This is the back half of a fuel level sender's housing. It hangs on a pump module in petrol and ethanol, at −40 to 80 °C. Positions are from the pivot axis at the housing's back: x right, y up, z forward.

- Rail behind z 0: upright T-head, 18 × 2 mm, centred on x 13. It has a foot pocket for a 5.5 × 1.5 mm nose and a notch at y 24. Fitted and freed by hand.
- Cover: 36.6 × 41.1 × 1.5 mm, centred on (10.3, 3), front flush at z 11. It has six hooks 2.6 mm wide, catching under z 5 (sides: y 16.75 and −10.75; ends: x 6.7), and sockets for 2.4 mm dowels at (−4, 20.3) and (−4, −14.3), 14 N each.
- Rotor journal: 4.5 mm, from z 1 to 4.35; side load 18 N.
- Circuit card: 1 mm thick, underside at z 3, 2 mm holes at (7.6, −12.5) and (24.3, 17.3).
- Two terminals through the top wall: 2.2 × 0.5 mm, at x 10.9 and 16.7, underside z 4.5.
- Fuel must drain out.
- Room: 45 × 60 mm.
- 100,000 a year.

Everything in the housing locates on this piece, so I mould it in one shot of acetal, which bears fuel and makes good springs and bearings. The tray's walls are 1.5 mm at the rim.

Four claws grip the rail, and small crush ribs take up its side play. The latch is a 5.5 mm wide strip cut free in the floor, with a 0.8 mm barb. About 3 N at its tongue lifts the barb clear.

The hook windows open to the back, so the mould pierces them without slides. One more window in the bottom wall helps to drain the fuel. Only the terminal slots and the latch's bending room need a slide, and both lie in the top wall.

The journal runs in a 4.7 mm bore with a chamfered mouth. The dowels stand in the same mould half as this bore, which keeps cover and bearing in line. The card rests on two rails, and its pegs are heat-staked.

The model, in CadQuery:

```python
"""Base."""

import cadquery as cq
from math import radians, sqrt, tan

DRAFT = 0.6
WIDTH, HEIGHT, CORNER, WALL = 40, 44.5, 4.5, 1.5
DEPTH = 11
MID_X, MID_Y = 10.3, 3
LEFT, RIGHT, BOTTOM, TOP = MID_X - WIDTH / 2, MID_X + WIDTH / 2, MID_Y - HEIGHT / 2, MID_Y + HEIGHT / 2
TONGUE_X, TOP_TONGUE_W, TOP_TONGUE_L, BOTTOM_TONGUE_W, BOTTOM_TONGUE_L = 13, 7.5, 5, 5.5, 4
TONGUE_HOLE, TONGUE_HOLE_D = (14.2, 27.4), 1.2
WINDOW_W, WINDOW_PITCH, END_WINDOW_X = 3.2, 27.5, 6.7
WINDOW_H, DRAIN_X = 5, 19.3
CATCHES = [  # on the wall's inside, x pointing out
    *(cq.Location((x, MID_Y + side * WINDOW_PITCH / 2, 0), (0, 0, 1), turn)
      for x, turn in ((LEFT + WALL, 180), (RIGHT - WALL, 0)) for side in (-1, 1)),
    *(cq.Location((END_WINDOW_X, y, 0), (0, 0, 1), turn) for y, turn in ((TOP - WALL, 90), (BOTTOM + WALL, -90)))]
RIB_W, RIB_OUT, RIB_PITCH = 1, 1, 24  # the cover's seats
DOWELS = [(-4, MID_Y + side * 17.3) for side in (-1, 1)]  # hold the cover in line with the bearing
DOWEL_D = 2.4
DOWEL_GRIP = 0.05
DOWEL_TOP = 9.2
SOCKET_Z = 5.6
BEARING_D, BEARING_BORE, BEARING_TOP, MOUTH = 7.2, 4.7, 4, 0.5
RAIL_W, RAIL_T, RAIL_PLAY, CRUSH_RIB_H = 18, 2, 0.1, 0.15
CLAW_L, CLAW_T, CLAW_LIP, CLAW_PITCH = 6, 1.3, 2, 26
CLAWS = [cq.Location((TONGUE_X, MID_Y + side * CLAW_PITCH / 2, 0), (0, 0, 1), turn)
         * cq.Location((RAIL_W / 2 + RAIL_PLAY, 0, 0))
         for turn in (0, 180) for side in (-1, 1)]
LATCH_ROOT, LATCH_Y, LATCH_BARB, LATCH_GAP, LATCH_ROOM = 12, 24.5, 0.8, 1, 2.8
COVER_Z = DEPTH - WALL
CARD_Z, CARD_T = 3, 1
CARD_Y0 = -15.3
CARD_Y1 = 19.5
CARD_PEGS = [(7.6, -12.5), (24.3, 17.3)]
CARD_PEG_D = 1.75
CARD_HEAD_D = 3
HEAD_H = 0.6
TERMINAL_X, TERMINAL_PITCH = 13.8, 5.8
TERMINALS = [TERMINAL_X + side * TERMINAL_PITCH / 2 for side in (-1, 1)]
TERMINAL_T = 0.5
TAIL_ROOM = 0.5  # the flat tail slides in clear of the thickest coated card
TERMINAL_Z = CARD_Z + CARD_T + TAIL_ROOM
NECK_W = 2.2
NECK_GRIP = 0.08
TOOTH_Y = TOP - WALL - 0.1


def studs(points, z, sense, d, grip, head_d, staked):
    """Pegs that rise from z through a piece of thickness grip, before or after heat staking."""
    spare = 0 if staked else HEAD_H * (head_d / d) ** 2
    pegs = cq.Workplane("XY", origin=(0, 0, z)).pushPoints(points).circle(d / 2).extrude(sense * (grip + spare))
    if staked:
        heads = (
            cq.Workplane("XY", origin=(0, 0, z + sense * grip))
            .pushPoints(points)
            .circle(head_d / 2)
            .extrude(sense * HEAD_H)
        )
        pegs = pegs.union(heads)
    return pegs


def windows():
    """What the base's mould pierces from behind: the hooks' windows, the drain, the latch's slots and the tongue's hole."""
    drain = cq.Location((DRAIN_X, BOTTOM + WALL, 0), (0, 0, 1), -90)
    blades = (
        cq.Workplane("XY")
        .pushPoints([at * cq.Location((WALL / 2, 0, 0)) for at in (*CATCHES, drain)])
        .rect(WALL + 0.6, WINDOW_W)
        .extrude(WINDOW_H, taper=1)
    )
    slots = (
        cq.Workplane("XY")
        .pushPoints([(TONGUE_X + side * (TOP_TONGUE_W - LATCH_GAP) / 2, (LATCH_ROOT + TOP + LATCH_GAP) / 2)
                     for side in (-1, 1)])
        .rect(LATCH_GAP, TOP + LATCH_GAP - LATCH_ROOT)
        .extrude(WALL)
    )
    hole = cq.Workplane("XY").pushPoints([TONGUE_HOLE]).circle(TONGUE_HOLE_D / 2).extrude(WALL)
    return blades.union(slots).union(hole)


def claw_rooms():
    """The rail's room in each claw, open through the floor; a crush rib takes up the side play."""
    back, half = -CLAW_LIP - 0.3, CLAW_L / 2 + 0.3
    rib = sqrt(1 - (1 - CRUSH_RIB_H) ** 2)
    room = (
        cq.Workplane("XY", origin=(0, 0, -RAIL_T - RAIL_PLAY))
        .moveTo(back, -half)
        .lineTo(0, -half)
        .lineTo(0, -rib)
        .threePointArc((-CRUSH_RIB_H, 0), (0, rib))
        .lineTo(0, half)
        .lineTo(back, half)
        .close()
        .extrude(RAIL_T + RAIL_PLAY + WALL, taper=-DRAFT)
    )
    return room.newObject([room.val().moved(claw) for claw in CLAWS])


def top_openings(end=TOP + TOP_TONGUE_L):
    """Through the top wall: the room that the tapered latch bends into, and the terminals' slots."""
    room = (
        cq.Workplane("YZ", origin=(TONGUE_X, 0, 0))
        .polyline([(LATCH_ROOT, WALL), (end, WALL - (end - LATCH_ROOT) * tan(radians(DRAFT))), (end, LATCH_ROOM),
                   (LATCH_ROOT, LATCH_ROOM)])
        .close()
        .extrude(TOP_TONGUE_W / 2, both=True)
    )
    slots = (
        cq.Workplane("XY", origin=(0, TOOTH_Y, TERMINAL_Z))
        .pushPoints([(x, 0) for x in TERMINALS])
        .box(NECK_W - NECK_GRIP, end - TOOTH_Y, TERMINAL_T, centered=(True, False, False))
    )
    return room.union(slots)


staked = True

# Tray
base = (
    cq.Workplane("XY", origin=(MID_X, MID_Y, DEPTH))
    .placeSketch(cq.Sketch().rect(WIDTH, HEIGHT).vertices().fillet(CORNER))
    .extrude(-DEPTH, taper=-DRAFT)
    .faces(">Z").edges().fillet(0.3)
)
cavity = (
    cq.Workplane("XY", origin=(MID_X, MID_Y, DEPTH))
    .placeSketch(cq.Sketch().rect(WIDTH - 2 * WALL, HEIGHT - 2 * WALL).vertices().fillet(CORNER - WALL))
    .extrude(WALL - DEPTH, taper=DRAFT)
    .faces("<Z").edges().fillet(0.5)
)
base = base.cut(cavity)

# Bearing of the rotor
base = base.union(cq.Workplane("XY", origin=(0, 0, WALL)).circle(BEARING_D / 2).extrude(BEARING_TOP - WALL))
base = (
    base.copyWorkplane(cq.Workplane("XY", origin=(0, 0, BEARING_TOP)))
    .cskHole(BEARING_BORE, BEARING_BORE + 2 * MOUTH, 90)
)

# Tongues
bottom_tongue = (
    cq.Workplane("XY", origin=(TONGUE_X, BOTTOM - BOTTOM_TONGUE_L, 0))
    .box(BOTTOM_TONGUE_W, BOTTOM_TONGUE_L, WALL, centered=(True, False, False))
    .edges("|Z and <Y").chamfer(0.8)
)
top_tongue = (
    cq.Workplane("XY", origin=(TONGUE_X, TOP, 0))
    .box(TOP_TONGUE_W, TOP_TONGUE_L, WALL, centered=(True, False, False))
)
base = base.union(bottom_tongue).union(top_tongue).cut(windows()).cut(top_openings())

# Barb of the latch: a long lead-in below, a steep catch above
barb = (
    cq.Workplane("YZ", origin=(TONGUE_X, LATCH_Y, 0))
    .polyline([(0, 0), (-3, 0), (-0.8, -LATCH_BARB), (-0.2, -LATCH_BARB)])
    .close()
    .extrude(TOP_TONGUE_W / 2 - LATCH_GAP, both=True)
)
base = base.union(barb)

# Claws
claws = (
    cq.Workplane("XY")
    .pushPoints([claw * cq.Location(((CLAW_T - CLAW_LIP) / 2, 0, 0)) for claw in CLAWS])
    .rect(CLAW_LIP + CLAW_T, CLAW_L)
    .extrude(-RAIL_T - RAIL_PLAY - CLAW_T, taper=DRAFT)
)
base = base.union(claws).cut(claw_rooms())

# Seats and dowels of the cover
seats = (
    cq.Workplane("XY", origin=(MID_X, MID_Y, WALL))
    .rarray(RIB_PITCH, HEIGHT - 2 * WALL, 2, 2)
    .rect(RIB_W + 0.2, 2 * RIB_OUT)
    .extrude(COVER_Z - WALL, taper=DRAFT)
)
base = base.union(seats)
foot, shoulder, tip = ((DOWEL_D + DOWEL_GRIP) / 2 + (SOCKET_Z - z) * tan(radians(DRAFT))
                       for z in (WALL, DOWEL_TOP - MOUTH, DOWEL_TOP))
dowel = (
    cq.Workplane("XZ")
    .polyline([(0, WALL), (foot, WALL), (shoulder, DOWEL_TOP - MOUTH), (tip - MOUTH, DOWEL_TOP), (0, DOWEL_TOP)])
    .close()
    .revolve(360, (0, 0, 0), (0, 1, 0))
)
for x, y in DOWELS:
    base = base.union(dowel.translate((x, y, 0)))

# Seats of the card: a rail through each peg
rails = (
    cq.Workplane("XY", origin=(0, 0, WALL))
    .pushPoints([(x, (CARD_Y0 + CARD_Y1) / 2) for x, _ in CARD_PEGS])
    .rect(RIB_W, CARD_Y1 - CARD_Y0)
    .extrude(CARD_Z - WALL)
)
peg_feet = (
    cq.Workplane("XY", origin=(0, 0, WALL))
    .pushPoints(CARD_PEGS)
    .circle(CARD_PEG_D / 2)
    .extrude(CARD_Z - WALL)
)
base = (
    base.union(rails)
    .union(peg_feet)
    .union(studs(CARD_PEGS, CARD_Z, 1, CARD_PEG_D, CARD_T, CARD_HEAD_D, staked))
)

result = base
```
